Dirty water and air enter a suction drum through one port in its lid and air leaves through another, 76 mm away. Under each port hangs the same piece. Under the inlet it catches hair and paper. Under the outlet it cages a 40 mm float ball, which must rise freely and shut the port.

Datum: the port's axis and the lid's underside. A round seat, 50.6 mm across, goes down 3 mm and widens to a bead of 51.8 mm between 3.8 and 5 mm down. A rib on the lid, 3 mm wide and 2.5 mm high, runs from the seat toward the other port. The port's pipe, 33 mm across, ends 16 mm down; its bore is 29 mm.

Stay within 62 mm across. The full water level is 105 mm down. Incoming spray should not fly straight across to the outlet. An attendant pulls the piece off by hand to rinse it. Quantity: 240 a year.

A cup with many narrow slots and a snap lip suits nylon powder printing: PA12 gives at the lip, stands water and detergent, and needs no mould.

The cup is 56 mm across, 90 mm deep and 2 mm thick, so its bottom stays 15 mm above the full level. Its 52 mm bore leaves the ball 6 mm all round.

The mouth narrows to 51 mm at three lugs, 6 mm wide and 120° apart, one of them opposite the notch. They slide on the 50.6 mm seat and must spread 0.8 mm over the bead. With a lip all round, a hand couldn't manage that: the notch would split the lip, but the band right under it is a closed ring, 2 mm thick, so the lip would take well over 500 N to pull straight off. Between the lugs the bore is therefore opened to 53 mm over the top 6 mm. The ring then bends instead of stretching, and comes off at about 70 N. As each lug moves out by 0.4 mm, the ring between them bows inward by nearly as much; the gap of 0.6 mm to the bead leaves it room.

Eighteen slots, 2.5 mm wide, hold back hair and paper. They open 18 × 2.5 × 74 = 3,300 mm², five times the port's area, so a partly clogged basket still passes air. They run on into the floor, so it drains.

A sector of 105° has no slots. A notch in its middle fits over the lid's rib, so each basket can only hang with its blind side toward the other, and the two act as a baffle.

The model, in build123d:

```python
"""Basket. Under the inlet it catches hair and paper; under the outlet it is the cage of the ball, which floats up and shuts that port."""

from functools import cache
from build123d import *

UP = (Align.CENTER, Align.CENTER, Align.MIN)
DOWN = (Align.CENTER, Align.CENTER, Align.MAX)
BASKET = (56, 90, 2)
BASKET_SLOTS = (18, 2.5)
BASKET_LIP = 51
BASKET_LUGS, LIP_RELIEF = (3, 6), (53, 6)  # the lip's lugs: count, width; the bore between them: across, depth
BASKET_KEY, BLIND = (3, 2.5), 110  # a rib on the lid turns their blind sides to each other, as a baffle: its width and height; degrees between the middles of the slots on either side of the blind side


def half_section(points):
    """The section of a round piece from (diameter, z) or (diameter, z, chamfer)."""
    with BuildSketch(Plane.XZ) as section:
        Polygon(*broken(points), align=None)
    return section.sketch


def broken(points):
    """(radius, z) of a half section's corners, with their chamfers."""
    spots, out = [Vector(p[0] / 2, p[1]) for p in points], []
    for k, point in enumerate(points):
        here = spots[k]
        out += [here + (other - here).normalized() * point[2] for other in (spots[k - 1], spots[(k + 1) % len(spots)])] if len(point) > 2 else [here]
    return [(p.X, p.Y) for p in out]


@cache
def make_turned(*outline):
    """A round piece, from its half section."""
    with BuildPart() as part:
        revolve(half_section(outline), Axis.Z)
    return part.part


(d, depth, wall), (count, width) = BASKET, BASKET_SLOTS
inside = d - 2 * wall
with BuildPart() as relief:  # between the lugs, so that the ring bends over the lid's bead instead of stretching
    Cylinder(LIP_RELIEF[0] / 2, LIP_RELIEF[1], align=DOWN)
    with PolarLocations(d / 2, BASKET_LUGS[0], 180):  # the first lug is opposite the notch
        Box(4 * wall, BASKET_LUGS[1], LIP_RELIEF[1], align=DOWN, mode=Mode.SUBTRACT)
with BuildPart() as basket:
    add(make_turned((0, -depth), (d, -depth, 1), (d, 0), (BASKET_LIP, 0, 0.3), (BASKET_LIP, -3), (inside, -3.8), (inside, wall - depth), (0, wall - depth)))
    add(relief.part, mode=Mode.SUBTRACT)
    with Locations((0, 0, -depth)):
        with PolarLocations(d / 2, count, BLIND / 2, 360 - BLIND, endpoint=True):
            Box(4 * wall + 6, width, depth - 14, align=UP, mode=Mode.SUBTRACT)
    with Locations((d / 2, 0, 0)):
        Box(4 * wall, BASKET_KEY[0] + 0.6, BASKET_KEY[1] + 0.4, align=DOWN, mode=Mode.SUBTRACT)

result = basket.part
```
